Under a folding table slat hangs a U-shaped bracket of 2 mm sheet. A small ball bearing runs outside each of its legs and takes the push that folds the slat. We need the piece that ties the two legs together and carries the bearings' screws.

- From mid-length, the legs' inner faces lie at ±28 mm. Each leg has a 4.1 mm hole on the common axis.
- The bearings have a 4 mm bore, and their centres lie at ±33.3 mm.
- Each bearing is pushed across the axis with up to 104 N.
- The legs must not spread, close or tilt under that load.
- Wet, washed every day.
- 1,000 a year.

On their own, 2 mm legs would bend under a load that sits outside them. A solid bar clamped between them makes bracket and bar a closed frame. I turn it from 12 mm bright 303, which resists the washing water, and face it to 56 mm so that it just fills the space between the legs.

Each end is tapped M4, 11 mm deep. One screw there holds bearing, leg and bar together.

The diameter comes from the tilting load. The push acts 5.3 mm outside the joint, so 104 × 5.3 = 551 N·mm tries to open it. On the 11 mm face inside the chamfer the clamp must hold at least 551/(11/8) = 401 N to keep the joint shut, and an M4 screw gives several times that. The ends have 0.5 mm chamfers, so the bar slips in between the legs.

The part in CadQuery (millimetres):

```python
"""Cam bar."""

import math
import cadquery as cq

SHAFT = 12
CAM_HALF = 30


def blind(d, z, depth):
    """Half section of a drilled hole that starts at z; a negative depth runs down."""
    return [(0, z), (d / 2, z), (d / 2, z + depth), (0, z + depth + math.copysign(0.18 * d, depth))]


def tapped_end(d, z, depth):
    return cq.Workplane("XZ").polyline(blind(d, z, depth)).close().revolve(360, (0, 0), (0, 1))


bar = cq.Workplane("XY").cylinder(2 * (CAM_HALF - 2), SHAFT / 2).edges("%CIRCLE").chamfer(0.5)
for s in (-1, 1):
    bar = bar.cut(tapped_end(4, s * (CAM_HALF - 2), -s * 11))

result = bar
```
